- Job: top plate of a spraying drone's frame, tying four arm blocks and the beams.
- Datum: aircraft's middle, x across, y to the tail; mm.
- M5 bolts pass at (±156, ±243), (±113, ±207), (±156, ±188), (±141, ±175), (±159.5, ±45), (±159.5, ±150), (±105, ±270.5).
- A tank body, 246 x 270, corners cut about 15, drops through the middle; its head rests at x = ±137.
- A battery, 176 x 106, drops through at (0, 201); its (−x, +y) corner is cut 16.
- Its socket, 18 x 38, passes at (104, 170).
- M4 screws pass at (±84, −152), (±100, −236).
- Threads needed: M4 at (±138, 152), (±130, 244), (103, 218), (103, 250); M3 at (±68, −152), (±68, −244), (104, 145), (104, 195).
- A board, 116 x 72 at (0, −198) below, needs access; leads pass there.
- Shells leave 172 each side, 300 fore and aft.
- Each arm pulls or pushes 2.7 kN in plane. Pesticide splashes.
- 300 a year.

This plate works mostly in its own plane, so flat sheet suits it. I laser-cut it from 3 mm 6061-T6 and anodise it against the spray. Beside the tank the deck is 41 mm wide; less a 5.5 mm bolt hole, 2,700 / (35.5 × 3) gives 25 MPa.

The outline is 334 × 560 mm, inside the shells. The tank's well is 252 × 274 mm with chamfered corners, which leaves 3 mm at the sides and 2 mm at the ends. The battery's bay follows the pack with 0.5 mm of play, cut corner included, so the pack goes in one way only. A strip of 10.5 mm remains between the two openings. It takes about half of the rear arms' push across the frame, 2,700 × cos 41° / 2 = 1,020 N: only 47 MPa beside a 3.3 mm rivet hole, but the strip is 177 mm long and 3 mm thick, and by itself buckles at 510 N if its ends are hinged and at 2,050 N if they are clamped. They are something between, so the bare strip has no sure margin at full load. I therefore rivet an anodised aluminium angle 10 × 10 × 2 mm, 190 mm long, under it; that alone bears over 2.5 kN with hinged ends, reckoned about its weak diagonal, which is 2.5 times the push. Its upright leg hangs flush with the well's edge, and its other leg stops 0.5 mm short of the bay, so tank and pack still pass. Five 3.2 mm aluminium rivets hold it, 45 mm apart. The model has their holes; the angle is a piece of its own, cut from stock.

A 124 × 84 mm hatch over the board gives access to its plugs, and a 146 × 20 mm slot across it lets leads past. Threads in 3 mm aluminium would be short, so the M3 and M4 points are holes for self-clinching nuts, drilled in a jig.

The model, in CadQuery:

```python
"""Upper deck."""

import math
import cadquery as cq

ROTOR_XY = 614  # each rotor axis from the middle, along x and along y
ARM_ANGLE = 41  # between an arm and the x axis
ARM_LENGTH = 507  # from the hinge's joint face to the rotor axis
HINGE_ROLL = 20  # the fold pins lean: front arms sink as they fold, rear arms rise
CORNERS = {"front right": (-1, -1), "front left": (1, -1), "rear right": (-1, 1), "rear left": (1, 1)}
ROLLS = (HINGE_ROLL, 180 - HINGE_ROLL, 180 + HINGE_ROLL, -HINGE_ROLL)
CLEAR = {3: 3.4, 4: 4.5, 5: 5.5, 6: 6.6}  # clearance holes, ISO 273 medium
DECK_T = 3
DECK_X, DECK_Y = 167, 280  # half sizes
DECK_CORNER = [(DECK_X, 190, 20), (163, 252, 8), (135, DECK_Y, 8)]
WELL_X, WELL_Y, WELL_CHAMFER = 126, 137, 16  # opening for the tank
HATCH, CABLE_SLOT = (124, 84), (146, 20)  # opening over the distribution board, and the slot across it for leads
BEAM_W = 15
SIDE_BEAM_X, CROSS_BEAM_Y = DECK_X - BEAM_W / 2, DECK_Y - 2 - BEAM_W / 2
SIDE_BOLTS, CROSS_BOLTS = (-150, -45, 45, 150), (-105, 105)  # along the beams
CLINCH = {3: (4.2, 6.3, 1.5), 4: (5.4, 7.9, 2), 5: (6.4, 8.7, 2)}  # self-clinching nuts: hole, body, height
CANOPY_BOSSES = [(x * side, y) for x, y in ((84, -152), (100, -236)) for side in (-1, 1)]
TAIL_BOSSES = [(x * side, y) for x, y in ((138, -152), (130, -244)) for side in (-1, 1)]
LEG_BOLTS, ROOT_BOLTS = [(-82, 21), (-138, 21)], [(-118, -21), (-138, -21)]
BATTERY, BATTERY_Y, BATTERY_PLAY, BATTERY_KEY = (176, 106, 250), 201, 0.5, 16  # one corner is cut off, so that it goes in one way only
SLAM_AT = (91, 234)
SLAM_SCREWS = [(12, -16), (12, 16)]
SOCKET_AT = (104, 170)
MAIN_SOCKET = (18, 38, 25)
BOARD_Y = -198
SHELF_SCREWS = [(x, y) for x in (-68, 68) for y in (-46, 46)]
RIVET_HOLE, STRIP_RIVETS = 3.3, [(x, 143) for x in (-90, -45, 0, 45, 90)]  # for an angle 10 x 10 x 2, 190 long, under the strip between well and bay; its upright leg is flush with the well's edge


def sin(degrees):
    return math.sin(math.radians(degrees))


def cos(degrees):
    return math.cos(math.radians(degrees))


def outline(points):
    """A polygon; a third number rounds that corner."""
    corners = [p[:2] for p in points]
    sketch = cq.Sketch().polygon([*corners, corners[0]])
    for x, y, radius in points:
        sketch = sketch.reset().vertices(cq.selectors.NearestToPointSelector((x, y, 0))).fillet(radius)
    return sketch.reset()


def mirrored(half):
    """The points of a half outline and their images across the second axis."""
    return [*half, *[(-p[0], *p[1:]) for p in half[::-1]]]


HEADINGS = [math.degrees(math.atan2(y * sin(ARM_ANGLE), x * cos(ARM_ANGLE))) for x, y in CORNERS.values()]
MOTORS = [cq.Location((x * ROTOR_XY, y * ROTOR_XY, 0), (0, 0, 1), heading) for (x, y), heading in zip(CORNERS.values(), HEADINGS)]
ARMS = [motor * cq.Location((-ARM_LENGTH, 0, 0)) for motor in MOTORS]
SIDES = [1 if cos(roll) > 0 else -1 for roll in ROLLS]  # 1 where a block's LEG_BOLTS lie on the arm's +y side


def point(place, *at):
    return tuple(round(v, 3) for v in (place * cq.Location(at)).toTuple()[0])


def deck_holes(holes):
    """Where the arm blocks' holes fall on the deck."""
    return [point(arm, x, side * y, 0)[:2] for arm, side in zip(ARMS, SIDES) for x, y in holes]


BEAM_BOLTS = [(side * SIDE_BEAM_X, y) for side in (-1, 1) for y in SIDE_BOLTS] + [(x, end * CROSS_BEAM_Y) for end in (-1, 1) for x in CROSS_BOLTS]
FRAME_BOLTS = deck_holes(ROOT_BOLTS) + BEAM_BOLTS
SLAM_HOLES = [(SLAM_AT[0] + x, SLAM_AT[1] + y) for x, y in SLAM_SCREWS]
TAIL_SCREWS = [(-x, -y) for x, y in TAIL_BOSSES]
SHELF_HOLES = [(x, BOARD_Y + y) for x, y in SHELF_SCREWS]
SOCKET_HOLES = [(SOCKET_AT[0], SOCKET_AT[1] + end * MAIN_SOCKET[2]) for end in (-1, 1)]
UPPER_NUTS = {4: TAIL_SCREWS + SLAM_HOLES, 3: SHELF_HOLES + SOCKET_HOLES}


def battery_plan(play=0):
    """The pack's outline; with a play, its bay."""
    x, y, key, r = BATTERY[0] / 2 + play, BATTERY[1] / 2 + play, BATTERY_KEY + 0.6 * play, 7 + play
    return outline([(x, -y, r), (x, y, r), (key - x, y, r), (-x, y - key, r), (-x, -y, r)])


# The deck's outline, tank well and battery bay
quarter = [*[(x, -y, r) for x, y, r in DECK_CORNER[::-1]], *DECK_CORNER]
well_plan = outline(mirrored([(WELL_X - WELL_CHAMFER, -WELL_Y, 8), (WELL_X, WELL_CHAMFER - WELL_Y, 8), (WELL_X, WELL_Y - WELL_CHAMFER, 8), (WELL_X - WELL_CHAMFER, WELL_Y, 8)]))
well = cq.Workplane("XY").placeSketch(well_plan).extrude(DECK_T)
bay = cq.Workplane("XY", origin=(0, BATTERY_Y, 0)).placeSketch(battery_plan(BATTERY_PLAY)).extrude(DECK_T)
deck = cq.Workplane("XY").placeSketch(outline(mirrored(quarter))).extrude(DECK_T).cut(well).cut(bay)

# Openings for the distribution board, its leads and the main socket
hatch = cq.Workplane("XY", origin=(0, BOARD_Y, 0)).rect(*HATCH).extrude(DECK_T).edges("|Z").fillet(6)
cable_slot = cq.Workplane("XY", origin=(0, BOARD_Y, 0)).slot2D(*CABLE_SLOT).extrude(DECK_T)
socket = (
    cq.Workplane("XY", origin=(*SOCKET_AT, 0))
    .rect(MAIN_SOCKET[0] + 1, MAIN_SOCKET[1] + 1)
    .extrude(DECK_T)
    .edges("|Z")
    .fillet(3)
)
deck = deck.cut(hatch).cut(cable_slot).cut(socket)

# Holes as (diameter, places)
holes = [(CLEAR[5], deck_holes(LEG_BOLTS) + FRAME_BOLTS), (CLEAR[4], CANOPY_BOSSES), (RIVET_HOLE, STRIP_RIVETS), *[(CLINCH[d][0], places) for d, places in UPPER_NUTS.items()]]
for size, places in holes:
    deck = deck.faces(">Z").workplane(origin=(0, 0, DECK_T)).pushPoints(places).hole(size)

result = deck
```
